Design the rigid centre of a small robot's wheel, which joins a gearmotor's shaft to a rubber tyre. Measured outward from the gearbox face, the shaft is 3 mm in diameter and 10 mm long, with a flat from 1.9 mm onward that leaves 2.5 mm. A fixed cover reaches out to 1.4 mm. The tyre is a cup with a 24.2 mm bore, 9.2 mm deep, and its open edge lies at 3.2 mm. Inside it are six pockets, each 40° wide and 0.8 mm deep; they start 2.5 mm in from the open edge, stay full depth for 0.8 mm and then run out at 30°. The motor stalls at 45 mN m, and a hand leaning on the robot puts 38 N on the wheel. It runs indoors, and 4,000 are needed a year.

Acetal, injection moulded, is tough enough for small ribs that have to crush without cracking. The rim is 25 mm across, so it stretches the tyre by 0.8 mm and grips it. Six lugs fill the tyre's pockets. Their ramps face outward, so the tyre rides over them, and their square sides hold its lip. At stall they share 45 / 12.9 = 3.5 N.

The bore is 3.2 mm with a flat that takes the torque. Three ribs press the shaft against that flat. They are tight by 0.06 mm on the diameter, and by 0.2 mm over the last 1.5 mm, so most of the press force comes only at the end. The shaft stops on the bore's floor, which sets the wheel's position, and a 1.8 mm hole lets the air out.

The 6.5 mm boss starts 2.1 mm from the gearbox, 0.7 mm clear of the cover. A 1.5 mm web joins it to the 1.3 mm rim.

The model, in OpenSCAD:

```openscad
// Hub. z runs outward from the rim's inner face.

$fn = 96;
eps = 0.01;

HUB_D = 25;
HUB_W = 9.2;
HUB_WALL = 1.3;
HUB_WEB = 1.5;
HUB_BOSS_D = 6.5;
HUB_BOSS_OUT = 1.1;
HUB_VENT_D = 2;
// the hub's bead hooks behind the tyre's lip
BEAD_Z = 2.5;
BEAD_H = 0.8;
BEAD_LAND = 0.8;
BEAD_RAMP = 30;
// it is broken into lugs, which drive the tyre
BEADS = 6;
BEAD_ARC = 40;
// ribs in the bore grip the shaft
HUB_BORE_D = 3.2;
CRUSH_RIBS = 3;
CRUSH_PITCH = 70;
// they are tight by so much on the diameter: along the bore, and on its last length
CRUSH = [0.06, 0.2];
CRUSH_L = 1.5;
WHEEL_X = 38;  // inner faces of hub and tyre
SHAFT_D = 3;
SHAFT_FLAT = 2.5;
SHAFT_L = 10;
MOTOR_X = 34.8;  // face of the gearbox
LEAD_IN = 0.3;
LEAD_IN_H = 1;
LEAD_IN_TAPER = 30;
FILLET = 0.5;

web = HUB_W - HUB_WEB;
shaft_end = MOTOR_X + SHAFT_L - WHEEL_X;
flat = SHAFT_FLAT - SHAFT_D / 2;

// Lugs round a rim of that radius, one of them on +y: square toward the open side, with a ramp for the tyre to ride over.
module bead(radius) {
    root = radius - 0.3;
    crest = radius + BEAD_H;
    for (k = [0 : BEADS - 1])
        rotate([0, 0, 90 - BEAD_ARC / 2 + k * 360 / BEADS])
            rotate_extrude(angle = BEAD_ARC)
                polygon([
                    [root, BEAD_Z],
                    [crest, BEAD_Z],
                    [crest, BEAD_Z + BEAD_LAND],
                    [root, BEAD_Z + BEAD_LAND + (crest - root) / tan(BEAD_RAMP)]
                ]);
}

module half_profile() {
    intersection() {
        // rounds the inner corners at the web
        offset(r = -FILLET) offset(delta = FILLET)
            polygon([
                [-1, -HUB_BOSS_OUT],
                [HUB_BOSS_D / 2, -HUB_BOSS_OUT],
                [HUB_BOSS_D / 2 + 0.1, web],
                [HUB_D / 2 - HUB_WALL - 0.1, web],
                [HUB_D / 2 - HUB_WALL, 0],
                [HUB_D / 2 - 0.05, 0],
                [HUB_D / 2, BEAD_Z],
                [HUB_D / 2 - 0.1, HUB_W - 0.5],
                [HUB_D / 2 - 0.6, HUB_W],
                [-1, HUB_W]
            ]);
        translate([0, -HUB_W])
            square([HUB_D, 3 * HUB_W]);
    }
}

module bore_profile(tight) {
    difference() {
        intersection() {
            circle(d = HUB_BORE_D);
            translate([-HUB_BORE_D, -HUB_BORE_D])
                square([2 * HUB_BORE_D, HUB_BORE_D + flat]);
        }
        for (k = [0 : CRUSH_RIBS - 1])
            rotate(-90 + (k - 1) * CRUSH_PITCH)
                translate([(SHAFT_D - tight) / 2, 0])
                    polygon([[0, 0], [0.5, -0.3], [0.5, 0.3]]);
    }
}

// D-shaped funnel at the mouth of the bore, from z = 0 up
module lead_in() {
    r = HUB_BORE_D / 2 + LEAD_IN;
    y = flat + LEAD_IN;
    slope = tan(LEAD_IN_TAPER);
    intersection() {
        translate([0, 0, -eps])
            cylinder(r1 = r + eps * slope, r2 = r - LEAD_IN_H * slope, h = LEAD_IN_H + eps);
        rotate([90, 0, 90])
            linear_extrude(4 * r, center = true)
                polygon([
                    [-2 * r, -2 * eps],
                    [y + 2 * eps * slope, -2 * eps],
                    [y - (LEAD_IN_H + eps) * slope, LEAD_IN_H + eps],
                    [-2 * r, LEAD_IN_H + eps]
                ]);
    }
}

module hub() {
    difference() {
        union() {
            rotate_extrude() half_profile();
            bead(HUB_D / 2);
        }
        // D-bore: the flat takes the torque, the ribs crush and press the shaft against it, and the shaft's end stops on the floor
        for (i = [0, 1]) {
            end = [shaft_end - CRUSH_L, shaft_end][i];
            translate([0, 0, -HUB_BOSS_OUT - eps])
                linear_extrude(end + HUB_BOSS_OUT + eps)
                    bore_profile(CRUSH[i]);
        }
        translate([0, 0, -HUB_BOSS_OUT])
            lead_in();
        translate([0, 0, shaft_end - eps])
            cylinder(r = HUB_VENT_D / 2 - 0.1, h = HUB_W - shaft_end + 2 * eps);
    }
}

hub();
```
